- Job: stop a robot's forearm, 79 J at full speed, without hurting the elbow bearing, which stands 36 kN.
- The forearm's underside is the datum. Its floor is 14 mm thick and has an M24 x 1.5 thread, 74 mm from the elbow axis.
- The pin meets a rubber-faced block, 11 to 36 mm below the underside. The surface under the block is at 36 mm.
- The stop angle is set for a contact diameter of 20 mm.
- A bearing ring lies 19 mm from the pin's axis.
- The drive may push against the stop with 127 N m, 70 mm from the elbow axis, without leaving a mark.
- The pin may be spent in a runaway; a fitter takes the forearm off the elbow and changes it from below.
- Needed: 150 a year. Dry hall.

The bearing sets the limit: the pin must give way well under 36 kN. A plain 20 mm nose in C45 would hold 573 N m, about 33 kN at mid-contact, and more if struck higher up.

So a neck is turned into it, 15 mm in diameter and 11 mm long, with 2 mm corner radii. It yields at 15³ / 6 × 430 = 242 N m. Below the neck the nose keeps its 20 mm over 16 mm of length, so the stop angle holds. A blow at the middle of that length, 19 mm from the neck's top, bends it at 12.7 kN; one at the nose's upper edge at 22 kN. Both spare the bearing. The drive's push is 1.8 kN, or 104 MPa in the neck.

The pin reaches 32 mm down and leaves 4 mm below. The 34 mm collar is only 4 mm thick, to leave height for neck and nose. A 10 mm hexagon socket in the end takes the key. The pin can't be changed with the forearm in place: it must drop 14 mm to leave its thread, and at every elbow angle the arm below stops it after 4 mm.

The part in build123d (millimetres):

```python
"""Elbow stop pin."""

import math
from types import SimpleNamespace as Sizes
from build123d import *

LEAD_IN = 0.5  # chamfer of every seat and spigot
RELIEF_W = 3
RELIEF_DEPTH = 1.15
STOP_D = 20
STOP_2 = Sizes(block_r=70, half_angle=23, screw_angle=10, dowel_angles=(0,), padded=True, pin_r=74, pin_l=32, collar_t=4, necked=True)
PIN_THREAD, PIN_SHANK, PIN_COLLAR_D = 24, 14, 34
NECK_D, NECK_L, NECK_R, NECK_END = 15, 11, 2, -16  # the end is measured from the forearm's underside
PIN_KEY, KEY_PLAY, PIN_SOCKET, PIN_CHIP_ROOM = 10, 0.1, 8, 3  # a hexagon socket in the nose
AXIS = [(0, 0)]
ON_BASE = (Align.CENTER, Align.CENTER, Align.MIN)


def disc(d, z0, z1, at=AXIS, mode=Mode.ADD, plane=Plane.XY):
    with Locations(*[plane * Pos(x, y, min(z0, z1)) for x, y in at]):
        Cylinder(d / 2, abs(z1 - z0), align=ON_BASE, mode=mode)


def holes(d, z0, z1, at=AXIS, plane=Plane.XY):
    disc(d, z0, z1, at, Mode.SUBTRACT, plane)


def slab(sketch, z0, z1, mode=Mode.ADD):
    extrude(Pos(0, 0, min(z0, z1)) * sketch, abs(z1 - z0), dir=(0, 0, 1), mode=mode)


def oblong(x0, x1, w, r=0.0, y=0.0):
    with BuildSketch() as s:
        with Locations(((x0 + x1) / 2, y)):
            RectangleRounded(x1 - x0, w, r) if r else Rectangle(x1 - x0, w)
    return s.sketch


def centred(size, r=0.0, x=0.0, y=0.0):
    return oblong(x - size[0] / 2, x + size[0] / 2, size[1], r, y)


def hexagon(across_flats):
    with BuildSketch() as s:
        RegularPolygon(across_flats / 2, 6, major_radius=False)
    return s.sketch


def polygon(points, plane=Plane.XY):
    with BuildSketch(plane) as s:
        with BuildLine():
            Polyline(*points, close=True)
        make_face()
    return s.sketch


def stepped(steps, inside=False):
    """The (radius, z) line of turned steps (diameter, from, to), each free corner with its lead-in."""
    line, out = [], -1 if inside else 1
    for k, (d, z0, z1) in enumerate(steps):
        for z, way, j in ((z0, 1, k - 1), (z1, -1, k + 1)):
            drop = out * (d - steps[j][0]) / 2 if 0 <= j < len(steps) else math.inf
            c = LEAD_IN if drop > 2.5 * LEAD_IN and z1 - z0 > 2 * LEAD_IN else 0
            line += [(d / 2 - out * c, z), (d / 2, z + way * c)][::way] if c else [(d / 2, z)]
    return line


def turned(outside, bore=None):
    """The half section of a turned piece."""
    back = stepped(bore, True) if bore else [(0, outside[0][1]), (0, outside[-1][2])]
    return polygon(stepped(outside) + back[::-1], Plane.XZ)


def thread_relief(d, z):
    """The groove at a turned thread's root, from z up."""
    revolve(Plane.XZ * centred((2 * RELIEF_DEPTH, RELIEF_W), 0, d / 2, z + RELIEF_W / 2), Axis.Z, mode=Mode.SUBTRACT)


def pin_steps(stop):
    """Nose, collar and thread; z = 0 is the forearm's underside, +z up into its floor."""
    return [(STOP_D, -stop.pin_l, -stop.collar_t), (PIN_COLLAR_D, -stop.collar_t, 0), (PIN_THREAD, 0, PIN_SHANK)]


stop = STOP_2

with BuildPart() as p:
    revolve(turned(pin_steps(stop)), Axis.Z)
    thread_relief(PIN_THREAD, 0)
    if stop.necked:
        revolve(Plane.XZ * oblong(NECK_D / 2, PIN_COLLAR_D, NECK_L, NECK_R, NECK_END + NECK_L / 2), Axis.Z, mode=Mode.SUBTRACT)
    holes(PIN_KEY, -stop.pin_l, PIN_SOCKET + PIN_CHIP_ROOM - stop.pin_l)
    slab(hexagon(PIN_KEY + KEY_PLAY), -stop.pin_l, PIN_SOCKET - stop.pin_l, Mode.SUBTRACT)

result = p.part
```
